One of two parallel arms that, joined by a crossbar, form the driven half of a scissor lift. Distances run along the arm from its foot axis.

1. At 0 a bearing tube, 36 mm in outside diameter, is welded through the arm.
2. At 320 mm the crossing arm's 20 mm pin turns in a flanged dry bush, 23 mm outside with a 10 mm long seat.
3. At 640 mm a 20 mm pin carries the load roller. This pin must not turn in the arm.
4. A 50 mm square crossbar is welded to the inner face, centred at 372 mm.
5. Worst load, at 12 degrees above level with the cargo tipped to the rear: 2.1 kN across the arm at 640 mm. At the crossbar the lift actuator pushes up across the arm with 3.5 kN, and adds a couple of 90 N m in the same sense as the load. The arm swings up to 43 degrees.
6. The crossing arm runs 14.7 mm from the crossbar's end. A roof lies 53 mm below the foot axis, and 51 mm at its lapped joints.
7. Outdoors, greased rarely. Annual need: 600.

Bending peaks on the foot side of the crossbar: 2.1 kN x 268 mm + 90 N m = 650 N m. A flat plate of 12.7 x 50 mm has a section modulus of 5,290 mm³, so it sees 123 MPa. At the bush's eye the actuator's push has brought bending down to 2.1 kN x 320 mm + 90 N m - 3.5 kN x 52 mm = 580 N m; the eye leaves a section modulus of 4,780 mm³, which sees 121 MPa. If the whole load leans on one arm both double, which S355 still takes.

Plate beats tube here, because the eyes need solid metal: 12.7 mm holds the bush's full 10 mm seat and leaves 2 mm to the crossing arm for its flange. The outline is a plain slot shape, laser-cut. The two working eyes are reamed only after the arm is welded, as the heat would pull them out of size and line: 23 mm for the bush and 20 mm for the fixed pin, with 0.5 mm lead-ins.

An M5 hole from the upper edge into the end eye takes a set screw that stops the roller's pin from turning. The foot hole is 36.2 mm and leaves only 6.9 mm of plate on each side, but the welded tube makes up for it there.

The model, in build123d:

```python
"""Inner arm."""

from build123d import *

RIGHT = (1, 0, 0)
ARM_T = 12.7
ARM_L = 640
ARM_W = 50
PIN_D = 20
BUSH_D = 23
EYE_LEAD = 0.5
LOCK_D = 5
LOCKS = {"Inner arm": [(ARM_L, ARM_W / 2)], "Outer arm": [(ARM_L / 2, ARM_W / 2), (ARM_L, ARM_W / 2)]}  # where a set screw enters the edge
BOSS_D = 36


def outline(plane, points, radius=0):
    with BuildSketch(plane, mode=Mode.PRIVATE) as sketch:
        with BuildLine():
            Polyline(*points, close=True)
        make_face()
        if radius:
            fillet(sketch.vertices(), radius)
    return sketch.sketch


def circles(plane, points, d):
    with BuildSketch(plane, mode=Mode.PRIVATE) as sketch:
        with Locations(*points):
            Circle(d / 2)
    return sketch.sketch


def holes(plane, points, d, reach=1000):
    extrude(circles(plane, points, d), reach, both=True, mode=Mode.SUBTRACT)


def bore_profile(d, length, lead=0.5):
    return [(d / 2 + lead, length), (d / 2, length - lead), (d / 2, lead), (d / 2 + lead, 0)]


def eye(y, d, t):
    """A reamed hole through a plate across x, with a lead-in on both faces."""
    profile = [(0, t), *bore_profile(d, t, EYE_LEAD), (0, 0)]
    revolve(outline(Plane.XY, [(x - t / 2, y + r) for r, x in profile]), Axis((0, y, 0), RIGHT), mode=Mode.SUBTRACT)


INNER_EYES = [(ARM_L / 2, BUSH_D), (ARM_L, PIN_D)]


def scissor_arm(name, eyes):
    with BuildPart() as arm:
        with BuildSketch(Plane.YZ):
            with Locations((ARM_L / 2, 0)):
                SlotCenterToCenter(ARM_L, ARM_W)
        extrude(amount=ARM_T / 2, both=True)
        for y, d in eyes:
            eye(y, d, ARM_T)
        for y, edge in LOCKS[name]:
            extrude(circles(Plane.XY, [(0, y)], LOCK_D), edge, mode=Mode.SUBTRACT)
    return arm.part


with BuildPart() as arm:
    add(scissor_arm("Inner arm", INNER_EYES))
    holes(Plane.YZ, [(0, 0)], BOSS_D + 0.2)

result = arm.part
```
